- Joins a lens of rimless glasses to its folding temple. No screws.
- Datum: the mount's centre on the lens front; x outward along the lens, y back. The rim is at x 3.8 mm.
- Two pins at x ±1.6 mm, on the back of this part, hold it to the lens.
- The temple's nylon pivot is at x 13.1, y 6.4 mm: 2.06 mm in diameter, with flats 1.94 mm across, in a slot 1.12 mm high.
- The temple turns with steady friction. It may come off only when folded by 30°, where the flats line up with a way out on the head side.
- When open, the temple's stop post, 4.7 mm ahead of the pivot, bears on this part.
- Load: 0.3 N outward at the temple's end, 140 mm from the datum; no set.
- Nickel-free, hardly visible.
- 80,000 a year.

I make bar, stem and hinge hook from one 1 mm wire. At the mount, 0.3 N × 140 mm = 42 N mm over 0.098 mm³ gives 430 MPa. That rules out titanium grade 2 and suits beta titanium, which yields at 750 MPa or more.

The bar is straight for 7.5 mm and turns back 38° about 1 mm beyond the rim. A 7.2 mm stem follows, and the post stops against it. Then the wire swings out and curls 210° round the pivot.

The eye is 2.0 mm inside, 0.06 mm less than the pivot, and that squeeze is the friction. The mouth, on the head side, is 1.8 mm: too narrow for the round pivot, but the 1.94 mm flats can be forced through it. The tail flares by 30° to lead them in. Every bend lies in one plane, so the lacquered hook runs freely in the slot. The squeeze is finer than wire forming holds, so each hook is closed to a gauge.

The part in FreeCAD (millimetres):

```python
"""End piece.

The origin is the bar's inner end, on the wire's axis: x -2.8, y -0.5 from the mount's centre.
On the lens, the part is turned 3 degrees about its bar, so that the hook dips toward the back.
"""

import FreeCAD as App
import Part
from FreeCAD import Vector

END_ROUND = 0.4
END_D, STEM_L, EYE_R = 1, 7.2, 1.5
BAR = [(7.5, 0, 38, 3)]
STEM = [(STEM_L, 180, 37, EYE_R)]
HOOK = [(0, 180, 210, EYE_R), (0, 180, 30, EYE_R), (0.8, 0, 0, 0)]  # eye with a 1.8 mouth and a lead-in
END_BENDS = BAR + STEM + HOOK


def centre_line(table):
    """A wire's axis, which starts at the origin along x."""
    edges = []
    at = App.Placement()  # x along the wire, y toward its last bend
    for straight, turn, bend, radius in table:
        if straight:
            start = at.Base
            at = at * App.Placement(Vector(straight, 0, 0), App.Rotation())
            edges.append(Part.LineSegment(start, at.Base).toShape())
        if bend:
            start = at.Base
            centre = (
                at
                * App.Placement(Vector(0, 0, 0), App.Rotation(Vector(1, 0, 0), turn))
                * App.Placement(Vector(0, radius, 0), App.Rotation())
            )
            back = App.Placement(Vector(0, -radius, 0), App.Rotation())
            half = App.Placement(Vector(0, 0, 0), App.Rotation(Vector(0, 0, 1), bend / 2))
            middle = centre * half * back
            at = centre * half * half * back
            edges.append(Part.Arc(start, middle.Base, at.Base).toShape())
    return Part.Wire(edges)


profile = Part.Wire([Part.Circle(Vector(0, 0, 0), Vector(1, 0, 0), END_D / 2).toShape()])
wire = centre_line(END_BENDS).makePipeShell([profile], True, False)
end_edges = [edge for face in wire.Faces if isinstance(face.Surface, Part.Plane) for edge in face.Edges]
result = wire.makeFillet(END_ROUND * END_D, end_edges)
Part.show(result)
```
